This is the backbone of a robot's lifting column. Datum: the rail carriages' mounting plane, centre line, at the column floor's top; (x, height) in mm.

- Two carriages at heights 243 and 301, M3 on 25 x 20.
- Lift bracket: M5 at (±45, 273), 140 N up.
- Hinge cheeks: M3 at (±32, 550 and 568).
- Skin brackets: M3 pairs, 50 apart, about (±55, 66), (±55, 498), (±44, 218).
- Column floor: (±35, 10 and 22). Cable bushes, 14 across: (±39, 484).
- Hub: M3 at (-41, 346 and 454). Board: M3 at (25 and 57, 339 and 453). Camera: (±40, 599). Socket pocket: M3 at (±53, 599).
- Top cap: rests at 637; 12 mm hooks catch at (±50, 622).
- It rises 200 past fixed parts that cross the plane: a guard, 40 wide, up to 207; a plate, 24 wide, at 538 to 546.
- The skin leaves 154 of width.
- 30 N pushed forward or back at 660 may sway it 2 mm.

120 a year.

Nearly everything in the column bolts to one plane, so the spine is one 3 mm aluminium sheet, laser cut with its holes and bent into a channel. It is 142 mm wide and 637 mm high.

A slot 50 mm wide, open at the foot and ending at 218 mm, lets the guard in. A window, 32 mm wide from 330 to 560 mm, gives the fixed plate its 200 mm of travel.

The window weakens the web just above the carriages. A flat sheet there has a second moment of 110 x 3³ / 12 = 248 mm⁴, and 30 N acting 330 mm higher would sway it about 21 mm. Flanges 19 mm deep raise that to about 9,000 mm⁴: the sway falls to 0.6 mm, and the stress stays near 17 MPa.

Screws that go on into a neighbour have clearance holes; small units get M3 threads in the sheet. Two slots near the top take the cap's hooks.

The model, in CadQuery:

```python
"""Spine, drawn where it stands in the robot with the column down: z counts from the ground, so the brief's heights lie 338 higher here. The carriages' plane is y = 83, and forward is +y."""

import cadquery as cq


def pair(x, y):
    return [(x, y), (-x, y)]


def four(x, y, about=(0, 0)):
    return [(about[0] + u * x, about[1] + v * y) for v in (-1, 1) for u in (1, -1)]


CLEAR = {3: 3.4, 4: 4.5, 5: 5.5, 6: 6.6}  # clearance holes
THICK_T = 3
MAST_T = 22
MAST_Y = 56
MAST_FACE = MAST_Y + MAST_T / 2
CARRIAGE_H = 16
CARRIAGE_Z = (581, 639)
CARRIAGE_HOLES = [p for z in CARRIAGE_Z for p in four(12.5, 10, (0, z))]
NUT_Z = 602
NUT_BLOCK_H = 18
NUT_BLOCK_SCREWS = pair(45, NUT_Z + NUT_BLOCK_H / 2)
FLOOR_TOP = 338
FITTINGS = pair(55, 404) + pair(55, 836)
FITTING_PITCH = 50
PORT_Z = 937
PORT_SCREWS = pair(53, 0)
SPINE_Y, SPINE_X, SPINE_FLANGE, SPINE_TOP = MAST_FACE + CARRIAGE_H, 71, 19, 975
SPINE_SLOT, SPINE_WINDOW = (50, 556), (32, 668, 898)
FRONT_BRACKETS = pair(44, 556)
FLOOR_SCREWS = pair(35, 348) + pair(35, 360)
TRUNK_HOLES, TRUNK_HOLE_D = pair(39, 822), 14
HEAD_BOARD_AT = (41, 734)
HEAD_BOARD_HOLES = four(16, 57)
HUB_AT = (-41, 738)
HUB_HOLES = [(0, -54), (0, 54)]
HOOK_X = 50
HOOK_W = 12
HOOK_Z = 960
CAMERA_LEGS = pair(40, 0)
HINGE_Z = 878
CHEEK_X = 29
CHEEK_T = 6
CHEEK_SCREWS = (10, 28)


def moved(points, *centres):
    return [(c[0] + x, c[1] + y) for c in centres for x, y in points]


def upright(y):
    """The plane of x and z at this y; a negative extrusion runs forward."""
    return cq.Workplane("XZ", origin=(0, y, 0))


def windows(points, width, bottom, top, radius):
    """Rounded rectangles through the web, their heights counted from the points."""
    return (
        upright(SPINE_Y)
        .pushPoints(moved(points, (0, (bottom + top) / 2)))
        .rect(width, top - bottom)
        .extrude(-THICK_T)
        .edges("|Y")
        .fillet(radius)
    )


def holes(points, d):
    return upright(SPINE_Y).pushPoints(points).circle(d / 2).extrude(-THICK_T)


FITTING_HOLES = [(0, -FITTING_PITCH / 2), (0, FITTING_PITCH / 2)]
CHEEK_HOLES = [p for z in CHEEK_SCREWS for p in pair(CHEEK_X + CHEEK_T / 2, HINGE_Z + z)]
SPINE_PLAIN = [(CLEAR[3], CARRIAGE_HOLES + moved(FITTING_HOLES, *FITTINGS, *FRONT_BRACKETS) + FLOOR_SCREWS + CHEEK_HOLES + moved(CAMERA_LEGS, (0, PORT_Z))),
               (CLEAR[5], NUT_BLOCK_SCREWS), (TRUNK_HOLE_D, TRUNK_HOLES)]
SPINE_TAPPED = moved(PORT_SCREWS, (0, PORT_Z)) + moved(HEAD_BOARD_HOLES, HEAD_BOARD_AT) + moved(HUB_HOLES, HUB_AT)

# bent sheet, with an inside radius of one thickness
inside = (
    cq.Workplane("XY", origin=(0, SPINE_Y + THICK_T, FLOOR_TOP))
    .box(2 * (SPINE_X - THICK_T), SPINE_FLANGE - THICK_T, SPINE_TOP - FLOOR_TOP, centered=(True, False, False))
    .edges("|Z and <Y")
    .fillet(THICK_T)
)
spine = (
    cq.Workplane("XY", origin=(0, SPINE_Y, FLOOR_TOP))
    .box(2 * SPINE_X, SPINE_FLANGE, SPINE_TOP - FLOOR_TOP, centered=(True, False, False))
    .edges("|Z and <Y")
    .fillet(2 * THICK_T)
    .cut(inside)
)

# The guard passes in the slot, the head plate in the window.
spine = (
    spine
    .cut(windows([(0, 0)], SPINE_SLOT[0], FLOOR_TOP - 10, SPINE_SLOT[1], 6))
    .cut(windows([(0, 0)], *SPINE_WINDOW, 4))
    .cut(windows(pair(HOOK_X, HOOK_Z), HOOK_W + 4, -8, 0, 1.5))
)
for d, points in SPINE_PLAIN:
    spine = spine.cut(holes(points, d))
spine = spine.cut(holes(SPINE_TAPPED, 3))

result = spine
```
